- Three leads leave a drone motor's winding downward and then turn rearward to their terminals. This part keeps them in order and keeps any tug off the winding.
- Datum: the motor's axis at the underside of its base; y points rearward.
- Leads: 5 mm across, silicone covered, at x = -10.5, 0 and 10.5, passing the underside at y = 53.5.
- The base has two M3 threads at x = ±25, y = 43.3, from below.
- Room below: 9 mm down to a foam guard, screw heads included. A terminal hood starts at y = 71.5.
- Leads are already soldered to the winding when this part is fitted.
- Vibration, rain, warm air from the winding; 3,000 a year.

The leads can't be threaded through holes once they are soldered, so the part is a comb. Its three slots open toward the motor's axis and end round at y = 53.5. A tug on the leads pulls rearward, into the closed ends, and 4.3 mm of plate stands behind them.

A tug also draws each lead lengthwise through its slot, and friction alone doesn't hold it. Even a full quarter turn round the slot's end, at a friction coefficient of 0.5, divides the pull by only e^(0.5 × 1.57) = 2.2, so nearly half of it would still reach the winding. Each lead is therefore bonded into its slot with neutral-cure silicone, all round and through the full 3 mm: 15.7 × 3 = 47 mm², which holds about 47 N at 1 MPa. The leads are coated with it before the comb slides on from behind. Once the comb is screwed down, its slots are filled flush from below, and the leads lie still for a day while the silicone cures.

A slot that pinched its lead would wipe the silicone off, so each is 5.4 mm wide, which gives the silicone 0.2 mm on either side of the 5 mm lead. Between slots 5.1 mm of plate remain, which keeps the order fixed. Square edges would chafe the soft leads that bend over them in vibration, so the slots have 0.5 mm rounds on both faces, and the mould parts at half the plate's thickness. Two arms reach forward to the threads and end in round eyes, 9 mm across.

Glass-filled nylon insulates and is stiff when warm. At 3 mm the plate and its 1.65 mm button heads take 4.65 of the 9 mm below the base. The flat shape draws from a plain two-part mould, gated at the back.

The part in CadQuery (millimetres):

```python
"""Lead clamp. A comb under the motor base: it holds the three leads in their order and, as they are bonded in, keeps their pull off the winding."""

from math import cos, radians, sin
import cadquery as cq

CLEAR = {2.5: 2.9, 3: 3.4, 4: 4.5, 5: 5.5, 6: 6.6}
CLAMP_R, CLAMP_ANGLES, CLAMP_T, CLAMP_SLOT_Y, CLAMP_BACK = 50, (60, 120), 3, 53.5, 60.5
FET_X = (-10.5, 0, 10.5)
PHASE_D = 5
LEAD_BOND = 0.2                   # silicone on either side of a lead
SLOT_ROUND = 0.5                  # the leads bend over the slots' edges


def polar(r, angles):
    return [(r * cos(radians(a)), r * sin(radians(a))) for a in angles]


screws = polar(CLAMP_R, CLAMP_ANGLES)
x, y = screws[0]
half = [(FET_X[-1] + PHASE_D, CLAMP_SLOT_Y - PHASE_D), (x - 2, y - 3.5), (x + 3.5, y + 2), (FET_X[-1] + PHASE_D, CLAMP_BACK)]
slot_w = PHASE_D + 2 * LEAD_BOND
clamp = (
    cq.Workplane("XY")
    .polyline(half + [(-u, v) for u, v in half[::-1]]).close()
    .extrude(-CLAMP_T)
    .pushPoints(screws).circle(4.5).extrude(-CLAMP_T)
    .pushPoints(screws).circle(CLEAR[3] / 2).cutThruAll()
    .pushPoints([(u, CLAMP_SLOT_Y - 5) for u in FET_X]).slot2D(10 + slot_w, slot_w, 90).cutThruAll()
)
# Of the edges on both faces, only the slots' lie between the comb's front, its back and its flanks
clamp = (
    clamp.faces("|Z")
    .edges(cq.selectors.BoxSelector(
        (-FET_X[-1] - PHASE_D, CLAMP_SLOT_Y - PHASE_D + 1, -CLAMP_T - 1),
        (FET_X[-1] + PHASE_D, CLAMP_BACK - 1, 1),
    ))
    .fillet(SLOT_ROUND)
)

result = clamp
```
